A robot's column turns slightly more than half a turn either way, and a sliding end stop allows it. This part guides the slider. Distances are from the middle of the stop.

- Two cast ears carry it: 30 mm bores, from 98 to 122 on each side.
- The slider is 44 mm long with a 30 mm bore, and travels 56 mm each way.
- Rubber ring buffers, 29.5 mm bore and 20 long, lie inside each ear.
- At the end of travel the column pushes the slider along the rod, 38 mm above the rod's axis: 18 kN when the drive leans on the stop, 41 kN at its peak.
- It must come out lengthwise for service, and must not wander.
- Indoor air with metal dust, no regular greasing.
- 1,000 a year.

The push itself goes into the buffer; what bends the rod is its height. At 41 kN the slider tips with 41 x 38 = 1,560 N m. Ears 220 mm apart answer with 7.1 kN each. The worst section is at the slider's edge, 144 mm from the far ear: 1,020 N m, or about 390 MPa in a 29.9 mm round. Untempered C45 would be past its yield there, so I use tempered 42CrMo4.

It stays one plain diameter, which lets slider and buffers thread on as the rod is pushed through the ears. At 29.9 mm it has 0.1 mm of play in the 30 mm bores.

The rod is 260 long. A groove 1.6 wide near each end takes a standard 30 mm circlip just outside the ear. These also hold the rod when the tipped slider drags it along. At the peak the slider's edges press on it with 1,560 / 0.044 = 35 kN each, which at a friction of 0.15 pulls with 10.6 kN; friction in the ears holds back 2.1 kN. The 8.5 kN left for one circlip put about 140 MPa on the groove's 0.65 mm high wall, which tempered 42CrMo4 bears easily. Bright bar needs only facing, grooving and grinding, then blackening against rust.

CAD program (FreeCAD, mm):

```python
"""Drag rod."""

import FreeCAD as App
import Part
from FreeCAD import Vector


def tube(d, low, high, bore=0):
    shape = Part.makeCylinder(d / 2, high - low, Vector(0, 0, low))
    if bore:
        shape = shape.cut(Part.makeCylinder(bore / 2, high - low, Vector(0, 0, low)))
    return shape


DRAG_ROD_D = 30
DRAG_TRAVEL = 56
DRAG_BUFFER = (50, 20)
DRAG_EAR = 24
SLIDER = (42, 44, 43)
DRAG_SPAN = SLIDER[1] / 2 + DRAG_TRAVEL + DRAG_BUFFER[1]

DRAG_ROD_END = DRAG_SPAN + DRAG_EAR + 8
grooves = [(28.6, middle - 0.8, middle + 0.8) for middle in (6 - DRAG_ROD_END, DRAG_ROD_END - 6)]

part = tube(DRAG_ROD_D - 0.1, -DRAG_ROD_END, DRAG_ROD_END)
part = part.makeChamfer(0.5, [e for e in part.Edges if isinstance(e.Curve, Part.Circle)])
for d, low, high in grooves:
    part = part.cut(tube(d + 6, low, high, d))

result = part
Part.show(result)
```
